Beside the lid of a benchtop centrifuge is a flat, painted steel deck where users put down plates and rotor carriers while loading. It needs a surface that protects the paint and keeps things from sliding.
- Free area: 177 mm wide, between the shut lid's edge and the start of the deck's side bend, and 512 mm from front to back. The deck is level and has no holes there.
- To be set down together: two loaded carriers, each 143 x 101 mm and 1.2 kg, and two loose microplates of 128 x 86 mm.
- Wet ware must not stand in its own drips.
- Spills are wiped up with water or 70% ethanol.
- It stays in place when wiped and when a carrier is pushed across it.
- 600 a year.

Two carriers and two plates in a row, long sides together, take 2 x 101 + 2 x 86 = 374 mm, and the longest is 143 mm. The mat is 446 x 146 mm, so all four fit with room for the fingers between them, and it stays inside the free area.

It is moulded in NBR, which grips, spares the paint and stands water and wiping with ethanol.

The base is 2 mm thick and carries 45 ribs, 1 mm high, from front to back. Ware stands on the ribs' flat tops, 1.3 mm wide, and drips run into the grooves between them. At a pitch of 3.2 mm even a small plate rests on many ribs and stands level.

The ribs' flanks lean 30 degrees. The mat therefore peels out of its mould, and the grooves widen upward, which eases wiping. The underside is plain, so that it can be glued to the deck over its whole area.

The part in CadQuery (millimetres):

```python
"""Mat."""

import cadquery as cq

MAT_W = 146
MAT_L = 446
MAT_RIBS = 45

pitch = MAT_W / MAT_RIBS
ribs = [((k + u) * pitch - MAT_W / 2, z) for k in range(MAT_RIBS) for u, z in ((0.12, 2), (0.3, 3), (0.7, 3), (0.88, 2))]
mat = (
    cq.Workplane("XZ")
    .polyline([(MAT_W / 2, 2), (MAT_W / 2, 0), (-MAT_W / 2, 0), (-MAT_W / 2, 2), *ribs])
    .close()
    .extrude(MAT_L / 2, both=True)
)

result = mat
```
